- One of two folding blades on a drone rotor that turns clockwise seen from above.
- Origin: the blade's own upright pivot, 12 mm from the rotor axis; distances run outward.
- Pivot: a 4 mm shoulder screw. Between hub and top plate there are 5.5 mm of height, which also hold two 0.5 mm washers.
- Hub: the flat face of its centre block is 6.3 mm inward of the pivot. The blade swings about 90° either way for packing and opens by its own pull.
- The propeller measures 410 mm over its tips.
- Duty: 4.5 N of lift at 3,150 rpm in hover, 9 N at 4,500 rpm.
- Blades are paired by weight, and users replace them often.
- Dust, rain and crop stalks.
- 480 a year, plus spares.

A thin twisted blade, bought in pairs of equal weight, suits injection moulding: each shot repeats the last. PA6 with 30% glass is stiff enough for the length and tough against stalks.

The tip is 193 mm from the pivot. The pitch falls from 22° near the root to 8.5° at the tip, since the tip moves faster. The blade is widest, 42.5 mm in plan, 66 mm out. The thickness drops from 4.3 to 1.4 mm, and the trailing edge stays near 0.85 mm so that the mould fills.

The root is a 12 mm round eye, 4.5 mm thick, with a 4.2 mm hole. I estimate the pull at 320 N at 4,500 rpm, still to be proved in a spin test. On the pin that is 320 / (4 x 4.5) = 18 MPa. The eye runs out into the aerofoil over 14 mm without a step, because a notch there would start a crack.

The gate is on a small flat at the inner end, 0.6 mm clear of the hub's block.

The model, in CadQuery:

```python
"""CW blade."""

import math
import cadquery as cq

BLADE_PIN_D = 4
ROOT_W = 12
ROOT_T = 4.5
ROOT_BLEND = (7, 21)
BLADE_ROWS = [(-12, 5.3, -5.3, 0, 3.8, 0), (4, 5.3, -5.3, 0, 3.8, 0), (10, 5.6, -5.6, 4, 4.2, 0.2), (18, 6.5, -7.8, 14, 4.3, 0.9), (29, 8, -16, 21, 3.5, 1.8),
              (45, 12, -24, 22, 2.9, 2.4), (66, 14.5, -28, 19.5, 2.6, 2.4), (90, 14, -26.5, 16.5, 2.3, 1.6),
              (118, 12.5, -22, 13.5, 2, 0.5), (147, 11, -17, 11, 1.7, -0.4), (175, 9.5, -12, 9.5, 1.5, -1.2),
              (186, 8.5, -10, 9, 1.4, -1.5), (191, 6.5, -7.5, 8.5, 1.3, -1.9), (193, 4, -4.5, 8.5, 1.3, -2.3)]
TRAILING_T = 0.85
CAMBER = 0.04
GATE_FLAT_X = -5.7


def camber_line(row, share):
    """A point (y, z) of a blade section's middle line, so far back from the leading edge."""
    _, lead, trail, pitch, _, height = row
    chord = lead - trail
    return lead - share * chord, height - share * chord * math.tan(math.radians(pitch)) + 4 * CAMBER * min(pitch / 10, 1) * chord * share * (1 - share)


def blade_section(row):
    thick, shares = row[4], [1 - math.cos(math.pi * k / 16) for k in range(9)]
    half = lambda s: 1.3 * (thick - TRAILING_T / 2) * math.sqrt(s) * (1 - s) + TRAILING_T / 2 * math.sqrt(s)
    point = lambda s, side: (camber_line(row, s)[0], camber_line(row, s)[1] + side * half(s))
    points = [*(point(s, 1) for s in reversed(shares)), *(point(s, -1) for s in shares[1:])]
    skin = cq.Edge.makeSpline([cq.Vector(row[0], *p) for p in points], parameters=[float(k) for k in range(len(points))])
    return cq.Wire.assembleEdges([skin, cq.Edge.makeLine(skin.endPoint(), skin.startPoint())])


def blade_stations(count=48):
    """Evenly spaced rows on smooth curves through the blade's table."""
    rows = BLADE_ROWS
    steps = [math.hypot(b[0] - a[0], 2 * (b[1] - a[1]), 2 * (b[2] - a[2])) for a, b in zip(rows, rows[1:])]
    rates = [[(v - u) / h for u, v in zip(a, b)] for a, b, h in zip(rows, rows[1:], steps)]
    slopes = [rates[0], *([2 * p * q / (p + q) if p * q > 0 else 0 for p, q in zip(a, b)] for a, b in zip(rates, rates[1:])), rates[-1]]
    stations = []
    for i in range(count):
        s, k = i * sum(steps) / (count - 1), 0
        while k < len(steps) - 1 and s > steps[k]:
            s, k = s - steps[k], k + 1
        t, h = s / steps[k], steps[k]
        stations.append([(1 + 2 * t) * (1 - t) ** 2 * a + t * (1 - t) ** 2 * h * p + t * t * (3 - 2 * t) * b + t * t * (t - 1) * h * q
                         for a, b, p, q in zip(rows[k], rows[k + 1], slopes[k], slopes[k + 1])])
    return stations


def make_ccw_blade():
    aerofoil = cq.Workplane(obj=cq.Solid.makeLoft([blade_section(row) for row in blade_stations()]))
    aerofoil = aerofoil.cut(cq.Workplane("YZ", origin=(ROOT_W / 2, 0, 0)).rect(100, 100).extrude(-50))

    root = (
        cq.Workplane("XY")
        .circle(ROOT_W / 2)
        .extrude(ROOT_T / 2, both=True)
        .union(cq.Workplane("XY").box(ROOT_BLEND[0], ROOT_W, ROOT_T, centered=(False, True, True)))
        .cut(cq.Workplane("XY").circle(BLADE_PIN_D / 2 + 0.1).extrude(ROOT_T, both=True))
        .cut(cq.Workplane("YZ", origin=(GATE_FLAT_X, 0, 0)).rect(ROOT_W, ROOT_W).extrude(-ROOT_W))
    )

    # the root runs out into the aerofoil without a step
    blend = (
        cq.Workplane("YZ", origin=(ROOT_BLEND[0], 0, 0))
        .rect(ROOT_W, ROOT_T)
        .workplane(offset=ROOT_BLEND[1] - ROOT_BLEND[0])
        .rect(ROOT_W / 2, ROOT_T / 4)
        .loft()
    )
    return aerofoil.union(root).union(blend)


result = make_ccw_blade().mirror("XZ")
```
